The small motor of a solar toy car drives its first gear wheel through this piece, at 4:1. Distances are from the motor's mounting face.

- Shaft: 2 mm, 7 mm long, with a light knurl 0.04 mm proud. The motor's boss stands 1.4 mm high round it.
- Wheel: acetal, 40 teeth, module 0.5, 20 degrees, profile shift −0.35, on a centre distance of 12.5 mm. Its teeth lie from 2.0 to 5.0 mm.
- Up to 4,400 rpm both ways. Torque is 0.26 N·mm from the motor, and up to 8.6 N·mm when a child shoves the car.
- It must stay on the shaft without glue or screw.
- Greased, in a closed box. 50,000 a year.

Ten teeth of module 0.5 give the 4:1 ratio. So few teeth would be deeply undercut at their roots, so the profile is shifted by +0.35. That matches the wheel's −0.35 and keeps the 12.5 mm centres. The roots are rounded.

The bore is 1.95 mm for the 2 mm shaft, and the knurl adds to the grip. At the tooth roots 1.05 mm of wall is left round the bore to carry the press fit. A small lead-in at the motor's end starts it straight.

The length is 4 mm. Pressed on to 1.6 mm from the motor's face, it clears the boss by 0.2 mm and overlaps the wheel by 0.4 mm at the motor's side and 0.6 mm at the other. The overlap forgives a small error, but the boss does not: pressed 0.2 mm too far, the pinion rubs on it and brakes the motor. So the depth is set by the press: its punch has a hole 1.4 mm deep for the shaft's end, and stops when the shaft meets the bottom.

PA6 runs against the acetal wheel, a better pair than two gears of the same plastic. Injection moulding forms teeth and bore in one half of the tool, which keeps them concentric.

The model, in CadQuery:

```python
"""Pinion. z = 0 is its end toward the motor, 1.6 mm from the motor's mounting face; z points away from the motor."""

from math import acos, cos, degrees, hypot, pi, radians, sin, tan
import cadquery as cq

MODULE = 0.5
PINION_TEETH = 10
SHIFT, BACKLASH, ROOT_ROUND = 0.35, 0.2, 0.3  # in modules
MOTOR_SHAFT_D = 2
PINION_LENGTH = 4
PINION_BORE_D = MOTOR_SHAFT_D - 0.05
LEAD = 0.25


def polar(r, angle):
    return (r * cos(radians(angle)), r * sin(radians(angle)))


def gear(module, teeth, shift, length, phase=0):
    """Involute teeth of 20 degrees with round roots; phase in tooth pitches."""
    pressure, r = radians(20), module * teeth / 2
    base, tip, root = r * cos(pressure), r + module * (1 + shift) - 0.02, r - module * (1.3 - shift)
    involute = lambda a: tan(a) - a
    half_at_base = module * (pi / 2 + 2 * shift * tan(pressure) - BACKLASH / 2) / (2 * r) + involute(pressure)
    half = lambda at: degrees(half_at_base - involute(acos(min(base / at, 1))))
    middle = (base + tip) / 2

    outline = cq.Workplane("XY")
    for k in range(teeth):
        a = 360 * (k + phase) / teeth
        foot = polar(root, a - half(base))
        outline = outline.lineTo(*foot) if k else outline.moveTo(*foot)
        outline = (
            outline.lineTo(*polar(base, a - half(base)))
            .threePointArc(polar(middle, a - half(middle)), polar(tip, a - half(tip)))
            .lineTo(*polar(tip, a + half(tip)))
            .threePointArc(polar(middle, a + half(middle)), polar(base, a + half(base)))
            .lineTo(*polar(root, a + half(base)))
        )
    return (
        outline.close()
        .extrude(length)
        .edges("|Z")
        .filter(lambda e: hypot(e.Center().x, e.Center().y) < root + 0.001)
        .fillet(ROOT_ROUND * module)
    )


# The bore has a lead-in at the motor's end.
result = (
    gear(MODULE, PINION_TEETH, SHIFT, PINION_LENGTH, 0.5)
    .faces("<Z")
    .workplane(origin=(0, 0, 0))
    .cskHole(PINION_BORE_D, PINION_BORE_D + 2 * LEAD, 90)
)
```
